Under the nose cover of a farm drone, this piece closes the electronics bay from below against spray and holds the cover's front; 2,000 are needed a year. From the middle of the front beam's lower front edge, x to the right, y forward, z up: the beam has M5 bolts at x ±49, z 48 and 20 mm cable holes at x ±37 and ±61, z 25, and 10 mm standoffs at x ±104 must stay clear; the cover's rim lies at z 1, on a foam strip 6 mm wide squeezed to 2 mm, its outer edge through the points (±177, 27), (±178, 32), (±143, 83), (±51, 109) and (±51, 116), and its two front screws, 4.2 mm thread-forming, seat at (±70, 82), z 60. Two cables leave downward at (-57, 59) and (38, 59) through grommets for a 25 mm hole in a 2.5 mm wall; the load is only the cover and the wind on it. The electronics have seals of their own.

Floor, posts, wall and cable collars in one piece call for moulding, and 2,000 a year carries the tool. Glass-filled nylon is stiff enough for the tall posts.

The floor is 2.5 mm thick, as the grommets want, and its top lies at z -1, so the foam under the cover's rim is squeezed to 2 mm. A low wall, 8 mm high, stands just inside the foam. Behind the foam's ends, at y 27, the floor narrows to x ±100 at the beam, so both rear corners of the bay, beside the arms' nodes, stay open from below, up to 27 mm wide. Spray can enter there, and the electronics' own seals must keep it out.

The back wall is about 3 mm thick and bolts flat on the beam. It is 180 mm wide, which clears the standoffs, and a gusset at each end, 16 mm deep at its foot, stops it from folding forward. Four collars reach 3 mm into the beam's holes and keep the cables off the metal edges.

The posts for the cover's screws rise 61 mm from the floor. They are cored from below, so their walls stay thin and don't sink, and only the last 12 mm is solid round the screw. A slide forms the face on the beam with its holes; the rest draws straight up and down.

The model, in CadQuery:

```python
"""Tray, in the drone's own axes: z is up from the ground and the nose points to -y.

The brief's datum lies at (0, -320, 422) here, and the brief's x and y run the other way.
"""

from math import hypot, radians, tan
import cadquery as cq

UP = (0, 0, 1)
BOTH = (-1, 1)
CLEAR = {3: 3.4, 4: 4.5, 5: 5.5, 6: 6.6}  # clearance holes
PILOT = {2.9: 2.3, 3.5: 2.8, 4.2: 3.3}  # pilot holes for thread-forming screws
DRAFT = 1
EASE = 0.8
ARM_Z = 452
NODE_Y = 305
BEAM_W = 30
BEAM_H = 60
FRAME_TOP = ARM_Z + BEAM_H / 2
FRAME_END = NODE_Y + BEAM_W / 2
LEAD_HOLE_X, LEAD_HOLE_Z, LEAD_HOLE_D, LEAD_WAY_D, LINER_L = (37, 61), 447, 20, 16.6, 3
CASE_BOLT_X, CASE_BOLT_Z = 49, 470
POST_AT = (70, -402)
TRAY_PLAN = [(177, -347), (178, -352), (143, -403), (51, -429), (51, -436)]
TRAY_Z = 418.5
TRAY_T = 2.5
GASKET_W = 6
TRAY_RIM = 8
TRAY_BACK = 90
TRAY_GUSSET = 16
STANDOFF = (10, 25)
BACK_PLATE_Z = -6
BOARD_Y = -FRAME_END - STANDOFF[1] + BACK_PLATE_Z
PORTS = {"BATT": (-76, -22), "WEIGHT": (-57, -22), "RADAR": (-38, -22), "PAYLOAD": (57, -22), "POW": (76, -22)}
TRAY_HOLES, TRAY_HOLE_D = [(PORTS[name][0], BOARD_Y - 28) for name in ("PAYLOAD", "RADAR")], 25  # they pass a plug


def mirrored(half):
    """The corners of an outline that is symmetric about x = 0."""
    return [*half, *((-x, y) for x, y in reversed(half))]


def cone(d, length, at, along=UP, draft=DRAFT):
    """A round boss or core pin: d across at its start, narrowing toward its end."""
    end_radius = d / 2 - length * tan(radians(draft))
    return cq.Workplane(obj=cq.Solid.makeCone(d / 2, end_radius, length, cq.Vector(*at), cq.Vector(*along)))


def inset(half, by):
    """Half of a symmetric outline, moved inward; its ends stay on their lines."""
    points = [cq.Vector(*c) for c in (*half, (0, half[-1][1]))]
    normals = [cq.Vector((b - a).y, -(b - a).x).normalized() for a, b in zip(points, points[1:])]
    moved = [p + (m + n) * (by / (1 + m.dot(n))) for p, m, n in zip(points[1:], normals, normals[1:])]
    return [(half[0][0] + by / normals[0].x, half[0][1]), *((p.x, p.y) for p in moved)]


TRAY_FLOOR, POST_CORE_TOP = TRAY_Z + TRAY_T, FRAME_TOP - 12
WALL_H = FRAME_TOP - TRAY_FLOOR

back_corner = (TRAY_BACK + 30, TRAY_PLAN[0][1])
tray = (
    cq.Workplane("XY", origin=(0, 0, TRAY_Z))
    .polyline(mirrored([(TRAY_BACK + 10, -FRAME_END), back_corner, *TRAY_PLAN]))
    .close()
    .extrude(TRAY_T)
)

# A low wall inside the cover's rim, and the back wall that is bolted to the beam
lip = inset(TRAY_PLAN, GASKET_W + 1.8)[1:4]
for (x0, y0), (x1, y1) in zip(lip, lip[1:]):
    for i in BOTH:
        along = cq.Plane(
            origin=(i * (x0 + x1) / 2, (y0 + y1) / 2, TRAY_FLOOR),
            xDir=(i * (x1 - x0), y1 - y0, 0),
            normal=UP,
        )
        tray = tray.union(
            cq.Workplane(along).rect(hypot(x1 - x0, y1 - y0) - 8, 2.2).extrude(TRAY_RIM, taper=DRAFT)
        )

spread = 2 * WALL_H * tan(radians(0.7))
hollow = (
    cq.Workplane("XY", origin=(0, -FRAME_END - 38.4, TRAY_FLOOR))
    .rect(2 * TRAY_BACK - 6.4, 70)
    .workplane(offset=WALL_H)
    .rect(2 * TRAY_BACK - 6.4 + spread, 70 + spread)
    .loft()
)
gusset_side = (
    cq.Workplane("YZ")
    .polyline([
        (-FRAME_END, TRAY_FLOOR),
        (-FRAME_END, FRAME_TOP),
        (-FRAME_END - 3, FRAME_TOP),
        (-FRAME_END - TRAY_GUSSET, TRAY_FLOOR),
    ])
    .close()
    .extrude(110, both=True)
)
gussets = (
    cq.Workplane("XY", origin=(0, -FRAME_END, TRAY_FLOOR))
    .rect(2 * TRAY_BACK, 60)
    .extrude(WALL_H, taper=0.7)
    .cut(hollow)
    .intersect(gusset_side)
)
tray = tray.union(gussets)

for i in BOTH:
    x, y = i * POST_AT[0], POST_AT[1]
    tray = (
        tray.union(cone(16, POST_CORE_TOP + TRAY_T - TRAY_FLOOR, (x, y, TRAY_FLOOR)))
        .union(cone(9.4, FRAME_TOP - POST_CORE_TOP, (x, y, POST_CORE_TOP)))
        .cut(cone(11, POST_CORE_TOP - TRAY_Z, (x, y, TRAY_Z)))
        .cut(cone(PILOT[4.2] + 0.15, FRAME_TOP - POST_CORE_TOP, (x, y, FRAME_TOP), (0, 0, -1), 0.5))
    )

# The sharp hollow edges of the moulding are rounded
floor = tray.faces("+Z").faces("<Z").val()
feet = [edge for wire in floor.innerWires() for edge in wire.Edges()]  # low walls and posts
wall_feet = tray.edges(
    cq.selectors.BoxSelector(
        (-TRAY_BACK - 1, -FRAME_END - TRAY_GUSSET - 1, TRAY_FLOOR - 0.5),
        (TRAY_BACK + 1, -FRAME_END - 3, TRAY_FLOOR + 0.5),
    )
).vals()
wall_corners = tray.edges(
    cq.selectors.BoxSelector(
        (-TRAY_BACK + 2, -FRAME_END - 4, TRAY_FLOOR + WALL_H / 2 - 2),
        (TRAY_BACK - 2, -FRAME_END - 2.5, TRAY_FLOOR + WALL_H / 2 + 2),
    )
).vals()
post_steps = [
    edge
    for edge in tray.edges("%CIRCLE").vals()
    if POST_CORE_TOP - 0.5 < edge.Center().z < POST_CORE_TOP + TRAY_T + 0.5 and 4 < edge.radius() < 5
]
plan_corners = [
    edge
    for edge in tray.edges("|Z").vals()
    if (round(abs(edge.Center().x)), round(edge.Center().y)) in (back_corner, TRAY_PLAN[3])
]
tray = tray.newObject([*feet, *wall_feet, *wall_corners, *post_steps, *plan_corners]).fillet(EASE)

for x, y in TRAY_HOLES:
    tray = tray.cut(cone(TRAY_HOLE_D, TRAY_T, (x, y, TRAY_FLOOR), (0, 0, -1)))

# Collars that reach into the beam's holes and keep the cables off their edges
lead_holes = [(i * x, LEAD_HOLE_Z) for i in BOTH for x in LEAD_HOLE_X]
for x, z in lead_holes:
    tray = tray.union(cone(LEAD_HOLE_D - 0.3, LINER_L, (x, -FRAME_END, z), (0, 1, 0)))

for points, d in (
    (lead_holes, LEAD_WAY_D),
    ([(i * CASE_BOLT_X, CASE_BOLT_Z) for i in BOTH], CLEAR[5]),
):
    tray = tray.cut(
        cq.Workplane("XZ", origin=(0, LINER_L - FRAME_END, 0))
        .pushPoints(points)
        .circle(d / 2)
        .extrude(LINER_L + 4)
    )

result = tray
```
